Carries everything on a four-rotor ducted drone and guards its propellers. Datum: craft's centre, z = 0 at the motor seats, y to the tail.

- Motors at (±30, ±30): 10.5 mm base, three M1.4 threads 2.2 mm deep on a 6.6 mm circle, one toward the centre. A 2.4 mm clip projects 0.6 mm below.
- Propellers: tip radius 25 mm, tips at z 9 to 10.7.
- Flight board: 1.4 mm thread-forming screws 18.0 mm out on both axes, seats at z 9.5.
- Canopy: like screws at (±23, 0), seats at z 14.9.
- Pack, 61 x 18 x 14.5 mm, 30 g: slides in below from the tail, latches by hand. Two 1.9 mm leads pass over its tail.
- Loads: 0.8 N thrust a motor; 20 N on a ring or the underside; pack pushes 30 N rearward, 15 N forward.
- Dry air, 5 to 35 °C, frequent knocks.
- 20,000 a year.

Rings, motor seats and pack bay share every blow, so I make them one injection moulding in polycarbonate, with all faces visible from above or below.

The rings are 27.2 mm in radius inside and mostly stand from z 7 to 11, round the blade tips. Slotted webs join them and carry the screw bosses. Straight 3.1 x 1.6 mm bars link the motor seats, and outer struts climb to the rings beyond the tips, 1.7 mm clear of them. Each 12 mm seat has a 3 mm hole for the motor's clip.

The pack seats at z -4.2, 2.6 mm under the bars, which leaves room for its leads. Two tongues press it up, between a 6 mm front stop and a 3.5 mm rear catch. The frame springs to let the tail past. At 30 N the catch bends with 30 x 1.75 = 53 N mm, or 18 MPa on its 6 x 1.7 mm root. Sharp corners add to that, so it needs a test.

CAD program (FreeCAD, mm):

```python
"""Frame."""

import FreeCAD as App
import Part
from FreeCAD import Vector
from math import radians, sqrt, tan

ARM = 30  # motors stand at +-ARM
RING_IN, RING_OUT, RING_IN_TOP, RING_OUT_TOP = 27.2, 28.9, 27.5, 28.75  # radii at the ring's foot and top
RING_FOOT, RING_TOP = 7, 11  # heights
DRAFT = 0.8
SEAT_D, SEAT_T, CLIP_HOLE = 12, 1.6, 3
STRUT_W, STRUT_RISE, STRUT_KNEE, KNEE_Z = 3.1, 7, 26, 4.8  # an outer strut climbs between these radii, and turns up to the ring beyond the blades
POST_FLARE = 8  # degrees a side, from a bar up to the ring
WEB_TOP, WEB_END, SLOT_START, SLOT_END = 10.7, 37.9, 24.6, 36.7
END_SHIFT = 0.7  # the front and rear bridges lie further out
CANOPY_SCREW = 23  # from the middle
BOSS_D, BOSS_FOOT, PILOT = 3.4, 4.5, 1.2
RELIEF_R, RELIEF_Z = 21, 10.2  # the rings are lowered under the board
LUG = [(7.7, 48.2), (7.7, 51), (9, 52.8), (12.2, 54.6), (14.2, 53.4)]
PEG_AT, PEG_ANGLE, PEG_L, PEG_Z, PEG_W = (10.1, 11.3), 40, 5.2, -6, 1.1
PEG_FOOT = PEG_Z - 4  # a peg deepens toward its root
PACK_L, PACK_W, PACK_H = 61.5, 18.8, 15.7
PACK_TOP = -4.2  # the pack's seat, low enough for the power leads to pass between it and the rear bar
FLOOR = PACK_TOP - PACK_H
CRADLE_T, CRADLE_END, CRADLE_TOP, WELL = 1.6, 11.5, RING_FOOT + 0.4, 9  # wall; half its length; its top; half the length of its open well
HOOP_IN, HOOP_OUT, HOOP_T, ARCH_Z, SIDE_TOP = 6.8, 8.8, 2.2, -6.5, 3.5
RAIL_NOTCH = [(4.5, -1), (7.2, CRADLE_TOP)]
TONGUE = [(HOOP_IN + 0.6, 0, 1.4), (-4.6, 2.2, 1.1), (-5.6, 2, 1.1)]  # y, rise, thickness: the crest presses 1 mm into the pack
TONGUE_X, TONGUE_W = 4.6, 3.8
TAB_W, TAB_T, STOP_H = 5.8, 1.8, 6  # a stop under the front bar and a catch under the rear one
CATCH_H = 3.5  # deeper than the pack's tail can drop: the rings must spring for it to pass
SEAT_RAMP = 1.5  # leads the pack's nose down onto the front seat
HOLES = 25.5
BOARD_Z = 10.9
BOARD_T = 1.2
BOARD_SCREW = HOLES / sqrt(2)
GROMMET_LIP = 1.4
GROMMET_TOP = 2
VIDEO_Z = BOARD_Z + BOARD_T + GROMMET_TOP
VIDEO_T = 0.8
RIM = VIDEO_Z + VIDEO_T  # canopy and camera mount stand at this height
MOTOR_PCD = 6.6
CLEAR_D = 1.6
QUARTERS = [0, 90, 180, 270]

ORIGIN, X_AXIS, Y_AXIS, Z_AXIS = Vector(0, 0, 0), Vector(1, 0, 0), Vector(0, 1, 0), Vector(0, 0, 1)


def flared(width, foot, top, angle, middle=0):
    """A section that is width wide at its foot and opens upward by angle a side."""
    more = (top - foot) * tan(radians(angle))
    return [(middle - width / 2, foot), (middle + width / 2, foot), (middle + width / 2 + more, top), (middle - width / 2 - more, top)]


def strut_line(lift):
    """The underside of an outer strut from the motor's axis to the ring, raised by lift."""
    knee = [(r - 0.4 * lift, z) for r, z in ((STRUT_KNEE, KNEE_Z), (RING_IN + 0.1, RING_FOOT))]
    return [(r, z + lift) for r, z in ((0, -SEAT_T), (STRUT_RISE, -SEAT_T), *knee, (RING_IN + 0.6, RING_FOOT))]


def both_sides(half):
    """An outline that is symmetric about its upright axis."""
    return [*half, *[(-x, z) for x, z in half[::-1]]]


def turned(part, angle):
    """The part turned about the upright axis."""
    return part.rotated(ORIGIN, Z_AXIS, angle)


def closed(corners):
    """A closed wire through the corners."""
    return Part.makePolygon([*corners, corners[0]])


def prism(plane, points, start, length):
    """An outline in an upright plane, extruded from start along the third axis."""
    if plane == "XZ":
        corners, way = [Vector(x, start, z) for x, z in points], Y_AXIS
    else:
        corners, way = [Vector(start, y, z) for y, z in points], X_AXIS
    return Part.Face(closed(corners)).extrude(way * length)


def slab(plane, points, reach):
    """An outline extruded by reach to both sides of its plane."""
    return prism(plane, points, -reach, 2 * reach)


def revolved(points, seam=0):
    """A section of radii and heights, revolved about the upright axis, with its seam at an angle."""
    section = Part.Face(closed([Vector(r, 0, z) for r, z in points]))
    return turned(section.revolve(ORIGIN, Z_AXIS, 360), seam)


def slot_wire(length, width):
    """The outline of a slot with round ends, along x."""
    r, x = width / 2, (length - width) / 2
    return Part.Wire([
        Part.LineSegment(Vector(-x, -r, 0), Vector(x, -r, 0)).toShape(),
        Part.Arc(Vector(x, -r, 0), Vector(x + r, 0, 0), Vector(x, r, 0)).toShape(),
        Part.LineSegment(Vector(x, r, 0), Vector(-x, r, 0)).toShape(),
        Part.Arc(Vector(-x, r, 0), Vector(-x - r, 0, 0), Vector(-x, -r, 0)).toShape(),
    ])


def opened(points, z, height):
    """A prism that starts from an outline at z and widens by the draft over its height, up or down."""
    start = closed([Vector(x, y, z) for x, y in points])
    end = start.makeOffset2D(abs(height) * tan(radians(DRAFT)), join=2).Wires[0].translated(Vector(0, 0, height))
    return Part.makeLoft([start, end], True)


def crown(sections):
    """A smooth ridge along x, through sections of x, foot, width at the foot, top, width at the top."""
    wires = []
    for x, foot, foot_w, top, top_w in sections:
        corners = [(-foot_w / 2, foot), (foot_w / 2, foot), (top_w / 2, top), (-top_w / 2, top)]
        wires.append(closed([Vector(x, y, z) for y, z in corners]))
    return Part.makeLoft(wires, True, False, False, 8)


SIDE_POST = flared(STRUT_W, 0, RING_TOP, POST_FLARE)
TAB_PROUD = PACK_L / 2 + TAB_T - ARM - STRUT_W / 2  # stop and catch stand out from their bars, and the posts with them
END_POST = flared(STRUT_W + TAB_PROUD, 0, RING_TOP, POST_FLARE - 2, TAB_PROUD / 2)
PEG_SECTION = flared(PEG_W - 0.1, PEG_FOOT, RING_TOP, DRAFT)
SIDE_NOTCH = [(HOOP_IN - 0.6, SIDE_TOP), (HOOP_IN, CRADLE_TOP)]


def make_duct():
    """The ring, seat and two outer struts of the motor at +x, +y, about its axis."""

    def at_ring(edge):
        c = edge.CenterOfMass
        upright = abs(c.z) < 0.01
        return upright and abs(min(abs(c.x), abs(c.y)) - STRUT_W / 2) < 0.01 and max(c.x, c.y) > SEAT_D

    foot = Vector(0, 0, -RING_TOP)
    strut = Part.makeBox(RING_IN, STRUT_W, 2 * RING_TOP, Vector((RING_OUT - RING_IN) / 2, -STRUT_W / 2, -RING_TOP))
    duct = Part.makeCylinder(RING_OUT, 2 * RING_TOP, foot).cut(Part.makeCylinder(RING_IN + 0.2, 2 * RING_TOP, foot))
    duct = duct.fuse(Part.makeCylinder(SEAT_D / 2, 2 * RING_TOP, foot)).fuse(strut).fuse(turned(strut, 90)).removeSplitter()
    duct = duct.makeFillet(1.8, [edge for edge in duct.Edges if at_ring(edge)])
    duct = duct.common(revolved([*strut_line(0), *strut_line(SEAT_T)[::-1]], 225))
    wall = revolved([(RING_IN, RING_FOOT), (RING_OUT, RING_FOOT), (RING_OUT_TOP, RING_TOP), (RING_IN_TOP, RING_TOP)], 225)
    wall = wall.makeFillet(0.45, [edge for edge in wall.Edges if edge.BoundBox.ZMin > RING_TOP - 0.01])
    duct = duct.fuse(wall)
    # a waisted crown on each strut
    knee_r, knee_z = strut_line(SEAT_T)[2]
    sections = []
    for r, width, high in ((STRUT_RISE + 2, 2.6, 0.1), (17.5, 1.8, 0.5), (STRUT_KNEE - 1, 2.6, 0.1)):
        top = (r - STRUT_RISE) / (knee_r - STRUT_RISE) * knee_z
        sections.append((r, top - 0.2, 3, top + high, width))
    ridge = crown(sections)
    return duct.fuse(ridge).fuse(turned(ridge, 90))


def make_bar(post):
    """The bar between two motors at x = -ARM and ARM, with its post and gusset under each ring."""
    gusset = crown([(x, 0, 2.9, top, width) for x, top, width in ((2.2, RING_FOOT + 1.4, 2.6), (4.4, 5.2, 2.4), (8, 2, 1.9), (13, 0.2, 2.2))])
    beam = Part.makeBox(ARM - SEAT_D / 2 + 1, STRUT_W, SEAT_T, Vector(0, -STRUT_W / 2, -SEAT_T))
    under_ring = revolved([(RING_OUT + 0.2, 0), (RING_IN - 0.4, 0), (RING_IN - 0.2, RING_FOOT + 0.4), (RING_OUT + 0.05, RING_FOOT + 0.4)])
    half = under_ring.translated(Vector(ARM, 0, 0)).common(prism("YZ", post, 0, ARM)).fuse(gusset).fuse(beam)
    return half.fuse(half.mirror(ORIGIN, X_AXIS))


def make_web(shift, boss_top):
    """The slotted web between two rings, along +y, with a boss for the board and one for the canopy."""
    high = WEB_TOP - RING_FOOT
    more = high * tan(radians(DRAFT))
    slot_l = SLOT_END + shift - SLOT_START
    slot = Part.makeLoft([slot_wire(slot_l, 3.3), slot_wire(slot_l + 2 * more, 3.3 + 2 * more).translated(Vector(0, 0, high))], True)
    slot = turned(slot, 90).translated(Vector(0, (SLOT_START + SLOT_END + shift) / 2, RING_FOOT))
    web_l = WEB_END + shift - CANOPY_SCREW + 3
    web = slab("YZ", flared(web_l, RING_FOOT, WEB_TOP, -DRAFT, CANOPY_SCREW - 0.6 + web_l / 2), 9)
    web = web.common(slab("XZ", flared(9, RING_FOOT, WEB_TOP, -DRAFT), 2 * ARM))
    web = web.cut(Part.makeCone(3.2, 3.2 + more, high, Vector(0, WEB_END + shift + 3.2, RING_FOOT))).cut(slot)
    # ribs that tie the board's boss to rings and web
    web = web.fuse(Part.makeBox(9, 1.2, 2, Vector(-4.5, BOARD_SCREW - 0.6, RING_FOOT)))
    web = web.fuse(Part.makeBox(1, CANOPY_SCREW - BOARD_SCREW, 2, Vector(-0.5, BOARD_SCREW, RING_FOOT)))
    for x in (-ARM, ARM):
        web = web.cut(Part.makeCylinder(RING_IN_TOP + 0.6, RING_TOP, Vector(x, ARM, 0)))
    for y, top in ((BOARD_SCREW, BOARD_Z - GROMMET_LIP), (CANOPY_SCREW, boss_top)):
        web = web.fuse(Part.makeCone(BOSS_D / 2, BOSS_D / 2 - 0.1, top - RING_FOOT, Vector(0, y, RING_FOOT)))
    web = web.fuse(Part.makeCone(BOSS_D / 2 - 0.1, BOSS_D / 2, RING_FOOT - BOSS_FOOT, Vector(0, BOARD_SCREW, BOSS_FOOT)))
    for y in (BOARD_SCREW, CANOPY_SCREW):
        web = web.cut(Part.makeCylinder(PILOT / 2, 2 * RIM, Vector(0, y, 0)))
    return web


def make_tab(high, ramp=0):
    """A seat for one end of the pack under a bar, with a lip that stands high beyond it and a ramp that leads onto it."""
    end = PACK_L / 2
    tab = slab("YZ", [(ARM - 1.4, 0), (ARM - 1.3, PACK_TOP), (end, PACK_TOP), (end + 0.1, PACK_TOP - high), (end + TAB_T - 0.6, PACK_TOP - high),
                      (end + TAB_T - 0.15, PACK_TOP - high + 0.6), (end + TAB_T, 0)], TAB_W)
    if ramp:
        corner = Vector(0, ARM - 1.3, PACK_TOP)
        tab = tab.makeChamfer(ramp, [min(tab.Edges, key=lambda edge: edge.CenterOfMass.distanceToPoint(corner))])
    return tab.common(slab("XZ", flared(TAB_W, PACK_TOP - STOP_H, 0, DRAFT), PACK_L))


def make_cradle():
    """A box that hangs from all four rings, on two hoops. Two tongues press the pack up against its end rails; the pilot may hook a band on the pegs."""
    side, foot = PACK_W / 2, FLOOR - HOOP_T
    wide, cut = side + CRADLE_T, 1.2  # corners cut out of the ducts
    plan = both_sides([(wide - cut, -CRADLE_END), (wide, cut - CRADLE_END), (wide, CRADLE_END - cut), (wide - cut, CRADLE_END)])
    cradle = opened(plan, foot, CRADLE_TOP - foot)
    cradle = cradle.cut(opened(both_sides([(side, -WELL), (side, WELL)]), FLOOR, ARM))
    # tapered legs, and a way for the motors' leads
    legs = both_sides([(3, ARCH_Z), (HOOP_IN, FLOOR), (HOOP_IN + 0.1, foot), (HOOP_OUT, foot), (HOOP_OUT + 0.1, FLOOR - 0.4), (CRADLE_END + 0.6, PEG_FOOT),
                       (CRADLE_END + 0.6, CRADLE_TOP), *SIDE_NOTCH[::-1]])
    cradle = cradle.common(slab("YZ", legs, ARM))
    cradle = cradle.cut(slab("XZ", both_sides(RAIL_NOTCH), ARM))
    # flared mouths
    mouth = opened(both_sides([(side - 0.1, WELL + 0.1), (side + 0.7, CRADLE_END + 0.7)]), PACK_TOP, -ARM)
    cradle = cradle.cut(mouth).cut(mouth.mirror(ORIGIN, Y_AXIS))
    # lead-ins on both rails and the rear hoop
    rail_lead = [(-2.1, -0.1), (0.1, -0.1), (0.1, 1.9)]
    hoop_lead = [(-1.3, 0.05), (0.1, -0.75), (0.1, 0.05)]
    for y, z, lead in ((CRADLE_END + 0.3, PACK_TOP, rail_lead), (-WELL - 0.2, PACK_TOP, rail_lead), (WELL, FLOOR, hoop_lead)):
        cradle = cradle.cut(slab("YZ", [(y + dy, z + dz) for dy, dz in lead], side - 0.15))
    tongue = prism("YZ", [*[(y, FLOOR + rise) for y, rise, _ in TONGUE], *[(y, FLOOR + rise - t) for y, rise, t in TONGUE[::-1]]], TONGUE_X, TONGUE_W)
    peg = slab("XZ", [(-0.2, PEG_FOOT), (1.3, PEG_FOOT), (PEG_L, PEG_Z - PEG_W), (PEG_L, PEG_Z), (1.8, PEG_Z), (1.6, CRADLE_TOP + 0.2), (-0.45, CRADLE_TOP + 0.2)], 2)
    peg = peg.common(slab("YZ", PEG_SECTION, ARM))
    x, y = PEG_AT
    for at, angle in (((x, y), PEG_ANGLE), ((-x, y), 180 - PEG_ANGLE), ((-x, -y), 180 + PEG_ANGLE), ((x, -y), -PEG_ANGLE)):
        cradle = cradle.fuse(turned(peg, angle).translated(Vector(*at, 0)))
    return cradle.fuse(tongue).fuse(tongue.mirror(ORIGIN, X_AXIS))


MOTORS = [Vector(ARM, ARM, 0), Vector(-ARM, ARM, 0), Vector(-ARM, -ARM, 0), Vector(ARM, -ARM, 0)]  # rear left, rear right, front right, front left

duct, bars = make_duct(), [make_bar(END_POST), make_bar(SIDE_POST)]
webs = [make_web(END_SHIFT, WEB_TOP + 0.2), make_web(0, RIM)]

frame = duct.translated(MOTORS[0])
for turn, motor in zip(QUARTERS[1:], MOTORS[1:]):
    frame = frame.fuse(turned(duct, turn).translated(motor))
frame = frame.cut(Part.makeCone(RELIEF_R, RELIEF_R + 0.3, 2, Vector(0, 0, RELIEF_Z)))
for k, turn in enumerate(QUARTERS):
    frame = frame.fuse(turned(bars[k % 2].translated(Vector(0, ARM, 0)), turn)).fuse(turned(webs[k % 2], turn))
frame = frame.fuse(make_cradle()).fuse(make_tab(CATCH_H)).fuse(turned(make_tab(STOP_H, SEAT_RAMP), 180))

lug = Part.Face(closed([Vector(x, y, RING_FOOT) for x, y in LUG])).extrude(Vector(0, 0, 2))
lug = lug.makeFillet(0.6, [edge for edge in lug.Edges if edge.BoundBox.ZLength > 1 and edge.CenterOfMass.y > LUG[0][1] + 1])
lug_slot = Part.Face(slot_wire(3.2, 1)).extrude(Vector(0, 0, 2))
lug = lug.cut(turned(lug_slot, 46).translated(Vector(9.9, 51.5, RING_FOOT)))
lug = lug.cut(Part.makeCylinder(RING_OUT - 0.4, 2, Vector(ARM, ARM, RING_FOOT)))
frame = frame.fuse(lug).fuse(lug.mirror(ORIGIN, X_AXIS))

# pip on the front bridge
pip = Part.makeCone(0.9, 0.8, WEB_TOP - RING_FOOT, Vector(0, -WEB_END - END_SHIFT + 0.4, RING_FOOT))
frame = frame.fuse(pip)

screw = Part.makeCylinder(CLEAR_D / 2, 2 * SEAT_D, Vector(MOTOR_PCD / 2, 0, -SEAT_D))
holes = Part.makeCompound([
    Part.makeCylinder(CLIP_HOLE / 2, 2 * SEAT_D, Vector(0, 0, -SEAT_D)),
    *[turned(screw, angle) for angle in (0, 120, 240)],
])
for turn, motor in zip(QUARTERS, MOTORS):
    frame = frame.cut(turned(holes, turn + 225).translated(motor))

result = frame.removeSplitter()
Part.show(result)
```
